Two moving pieces in a switch mechanism share one pivot, which hangs from a steel frame plate. Design that pivot post.

The frame is 3.04 mm thick with a 10.1 mm hole. Measured down from its underside:
- a spring swivel, 26 mm wide over its two arms, occupies 2 to 28 mm and turns through 38 degrees
- an interlock lever, 3.04 mm thick, occupies 28.5 to 31.5 mm and turns 4 degrees

Both have 10.3 mm bores, and neither may drop off or rub on the frame. There is no support at the lower end.

Loads: the swivel pushes sideways with up to 443 N in mid-stroke and 240 N at rest in ON. At ON, someone forcing the cover adds 430 N at the lever. The mechanism works in dry rooms. We build 3,000 a year.

With no support below, the post is a cantilever, and its root decides whether it is strong enough. At ON the moments are 430 N x 30 mm and 240 N x 15 mm. Even if both pulled the same way, a 10 mm section would see 16,500 / 98 = 168 MPa. S355 steel yields at about 355 MPa.

The post is turned from both ends, since a collar stands between two 10 mm lengths. The short one fills the frame's hole and is welded there. The collar, 15 mm across and 1.7 mm thick, sets the depth for welding and keeps the swivel off the frame with 0.3 mm of play.

Below it a plain 29.9 mm length carries swivel and lever, with 0.9 mm of end play in all. A groove, 9 mm in diameter and 1.15 mm wide, takes a retaining clip just under the lever. Both ends have 0.4 mm chamfers, and the post is zinc plated with the frame.

CAD program (CadQuery, mm):

```python
"""Post."""

import cadquery as cq

PLATE = 3.04
PLAY = 0.3
PIN, COLLAR, GROOVE, GROOVE_WIDTH, PIN_END = 10, 15, 9, 1.15, 2  # DIN 6799 groove
SHELF_Z = 101
ROD_Z = 86
CRANK_Z = 71
SWIVEL_WIDTH = 26
POST = (PLATE, SHELF_Z - ROD_Z - SWIVEL_WIDTH / 2 - PLAY, ROD_Z + SWIVEL_WIDTH / 2 + PLAY - CRANK_Z + PLATE / 2 + 0.1, PIN_END)


def clip_groove(level, d):
    return cq.Workplane("XY", origin=(0, 0, level)).circle(d / 2).circle(GROOVE / 2).extrude(-GROOVE_WIDTH)


def shoulder_pin(tenon, collar, neck, end):
    pin = (
        cq.Workplane("XY", origin=(0, 0, tenon))
        .circle(PIN / 2)
        .extrude(-(tenon + collar + neck + GROOVE_WIDTH + end))
        .edges("%CIRCLE")
        .chamfer(0.4)
    )
    shoulder = cq.Workplane("XY").circle(COLLAR / 2).extrude(-collar)
    return pin.union(shoulder).cut(clip_groove(-collar - neck, PIN))


result = shoulder_pin(*POST)
```
